Design the front end of a stepper motor: it carries the front bearing, centres the stator and is the mounting flange. Heights run forward from the stator's face.

- Stator: 35 mm bore, in which the rotor begins 1.5 mm behind the face. The winding fills radius 18.4 to 25.2 mm, flattened to 24.6 mm at the tie screws, up to 6.6 mm high.
- Bearing: 22 × 6 mm, from 3 to 9 mm, pushed forward with up to 42 N and loaded with 85 N radially. Its seat must run true within 0.02 mm to the fit that centres the cap in the bore, and the rotor's air gap of 0.07 mm must stay open.
- Customer's plate: at 12 mm, with a 38.1 mm pilot 1.6 mm high and four 5 mm holes on a 47.14 mm square. M4 socket screws, heads 7 mm, enter from behind.
- Four M3 tie screws, 1,000 N each, at radius 27.8 mm, 24° clockwise from the centre lines as seen from the plate. Their 5.6 × 2.4 mm heads must stay below the plate.

Splashing water on the motor's body is normal; at the shaft there is only the bearing's shield. We need 6,000 a year.

Flange, bearing boss and winding room in one piece suit a die casting in A380 at 6,000 a year. The outside has 1.5° of draft, and turned faces carry 0.4 mm of stock, but 0.25 mm round the spigot and up to 0.7 mm in the drafted seat and shaft opening.

True running decides the machining. The 34.98 mm spigot, 1 mm high, and the 22 mm H6 seat are turned in one chucking. The spigot is held to 35 g6, and its play in the bore, up to 0.03 mm, comes on top. So does the bearing's play in its seat, up to 0.022 mm. Together they can put the bearing 0.01 + 0.015 + 0.011 = 0.036 mm off the bore's centre, which leaves 0.034 mm of the air gap for the rotor's own errors. The seat's shoulder at 9 mm takes the forward push.

The flange is 5 mm thick. Behind it the corners are recessed to 19.1 mm from the centre lines, which clears the M4 heads by 0.75 mm. Tie-screw pockets 2.6 mm deep put the heads 0.2 mm under the face.

The winding room is 51.6 mm across but has flats at 50.8 mm beside the tie screws. They leave 0.8 mm of wall at the mouth, where the full circle would leave 0.4 mm. At the winding's top their draft brings them in to 25.05 mm from the axis, still 0.45 mm clear of it. A small undercut at the pilot's root lets a sharp-edged plate seat flat.

The model, in CadQuery:

```python
"""Front cap. z runs forward from the face that bears on the stator."""

from math import cos, radians, sin, tan
import cadquery as cq

FRAME = 56.4
FLANGE_T = 5
FLANGE_CORNER = 3.5
MOUNT_PITCH = 47.14
MOUNT_D = 5
PILOT_D = 38.1
PILOT_H = 1.6
UNDERCUT_H, UNDERCUT_W = 0.25, 0.55  # at the pilot's root, so that a sharp-edged plate seats flat
OPENING_D = 18.6
EDGE_BREAK = 0.2
FRONT_L = 12
RECESS_AT = 19.1
RECESS_R = 5
EDGE_R = 3
DRAFT_OUT = 1.5
DRAFT_IN = 3
CAST_R = 0.8
PARTING_W = FRAME + 0.2  # front cap at its parting line
SPIGOT_D = 34.98  # in the stator bore
SPIGOT_H = 1
SPIGOT_BORE = 32.4
SPIGOT_CAST_D = 35.5
SPIGOT_RELIEF = 0.3
LEAD_IN = 0.3
COIL_ROOM_D = 51.6
COIL_ROOM_FLATS = 50.8  # between the tie screws' walls
FRONT_FLOOR, FRONT_GROOVE = 8, 8.5
BOSS_D = 26.4
BOSS_AT = 2.5
SEAT_D = 22.006  # 22 H6
M3_CLOSE = 3.2
TIE_R = 27.8
TIE_ANGLE = 24
POCKET_W = 7.4
POCKET_H = 2.6
FRONT_BEARING_AT = 3
FRONT_SEAT = FRONT_L - FRONT_BEARING_AT


def lean(run, angle):
    return run * tan(radians(angle))


def turned(x, y, angle):
    c, s = cos(radians(angle)), sin(radians(angle))
    return x * c - y * s, x * s + y * c


def revolved(*points):
    """A section of (radius, z) corners, revolved about z."""
    return cq.Workplane("XZ").polyline(points).close().revolve(360, (0, 0, 0), (0, 1, 0))


def body_outline(width, z):
    """The square of the body, its corners recessed for the mounting screws."""
    side, at = width / 2, RECESS_AT
    outline = cq.Workplane("XY", origin=(0, 0, z)).moveTo(side, EDGE_R - at)
    for angle in (0, 90, 180, 270):
        outline = (
            outline.lineTo(*turned(side, at - EDGE_R, angle))
            .tangentArcPoint(turned(side - EDGE_R, at, angle), relative=False)
            .lineTo(*turned(at + RECESS_R, at, angle))
            .tangentArcPoint(turned(at, at + RECESS_R, angle), relative=False)
            .lineTo(*turned(at, side - EDGE_R, angle))
            .tangentArcPoint(turned(at - EDGE_R, side, angle), relative=False)
        )
    return outline.close()


def cored_ring(inside, outside, floor):
    """A ring-shaped pocket, open toward the stator, with these diameters at its mouth."""
    mouth = -2 * SPIGOT_H
    ring = revolved(
        *[(inside / 2 + lean(z, DRAFT_OUT), z) for z in (floor, mouth)],
        *[(outside / 2 - lean(z, DRAFT_IN), z) for z in (mouth, floor)],
    )
    return ring.faces(">Z").edges().fillet(CAST_R)


top, pilot, opening = FRONT_L + PILOT_H, PILOT_D / 2, OPENING_D / 2
parting, mouth = FRONT_L - FLANGE_T, -2 * SPIGOT_H
spigot, bore = SPIGOT_D / 2, SEAT_D / 2

# flange and body, drafted from the parting line
flange = (
    cq.Workplane("XY", origin=(0, 0, parting))
    .placeSketch(cq.Sketch().rect(PARTING_W, PARTING_W).vertices().fillet(FLANGE_CORNER))
    .extrude(FLANGE_T, taper=DRAFT_OUT)
)
body = body_outline(PARTING_W, parting).extrude(-parting, taper=DRAFT_OUT)

# pilot and spigot
front = revolved(
    (0, FRONT_L), (pilot - UNDERCUT_H, FRONT_L), (pilot - UNDERCUT_H, FRONT_L + UNDERCUT_W - UNDERCUT_H),
    (pilot, FRONT_L + UNDERCUT_W), (pilot, top - EDGE_BREAK), (pilot - EDGE_BREAK, top), (0, top))
back = revolved(
    (0, -SPIGOT_H), (spigot - LEAD_IN, -SPIGOT_H), (spigot, LEAD_IN - SPIGOT_H), (spigot, SPIGOT_RELIEF), (0, SPIGOT_RELIEF))
cap = flange.union(body).union(front).union(back)

# the coil room with a flat at each tie screw, and the groove round the bearing boss
flats_w = COIL_ROOM_FLATS - 2 * lean(mouth, DRAFT_IN)
flats = (
    cq.Workplane("XY", origin=(0, 0, mouth))
    .rect(flats_w, flats_w)
    .extrude(FRONT_SEAT - mouth, taper=DRAFT_IN)
    .rotate((0, 0, 0), (0, 0, 1), -TIE_ANGLE)
)
cap = cap.cut(cored_ring(SPIGOT_CAST_D, COIL_ROOM_D, FRONT_FLOOR).intersect(flats))
cap = cap.cut(cored_ring(BOSS_D, SPIGOT_BORE, FRONT_GROOVE))

# relief at the spigot's root
relief = (
    cq.Workplane("XY")
    .circle((SPIGOT_CAST_D + COIL_ROOM_D) / 4)
    .circle(spigot)
    .extrude(SPIGOT_RELIEF)
)
cap = cap.cut(relief)

# boss face, bearing seat and opening
over_groove = (BOSS_D + SPIGOT_BORE) / 4
cap = cap.cut(revolved(
    (0, mouth), (over_groove, mouth), (over_groove, BOSS_AT), (bore + LEAD_IN, BOSS_AT), (bore, BOSS_AT + LEAD_IN),
    (bore, FRONT_SEAT), (opening, FRONT_SEAT), (opening, top - EDGE_BREAK), (opening + EDGE_BREAK, top), (0, top)))

# screw pockets, open to the nearest edge
tie_x, tie_y = turned(TIE_R, 0, -TIE_ANGLE)
pocket = (
    cq.Workplane("XY", origin=(0, 0, FRONT_L - POCKET_H))
    .center(tie_x + POCKET_W / 2, tie_y)
    .slot2D(2 * POCKET_W, POCKET_W)
    .extrude(POCKET_H)
)
pocket_edge = (
    cq.Workplane("XY", origin=(0, 0, FRONT_L - EDGE_BREAK))
    .center(tie_x + POCKET_W / 2, tie_y)
    .slot2D(2 * POCKET_W, POCKET_W)
    .extrude(2 * EDGE_BREAK, taper=-45)
)
for angle in (0, 90, 180, 270):
    cap = cap.cut(pocket.rotate((0, 0, 0), (0, 0, 1), angle))
    cap = cap.cut(pocket_edge.rotate((0, 0, 0), (0, 0, 1), angle))

# tie and mounting screws
front_face = cq.Workplane("XY", origin=(0, 0, FRONT_L))
cap = cap.copyWorkplane(front_face).polarArray(TIE_R, -TIE_ANGLE, 360, 4).hole(M3_CLOSE)
cap = (
    cap.copyWorkplane(front_face)
    .rarray(MOUNT_PITCH, MOUNT_PITCH, 2, 2)
    .cskHole(MOUNT_D, MOUNT_D + 2 * LEAD_IN, 90)
)

result = cap
```
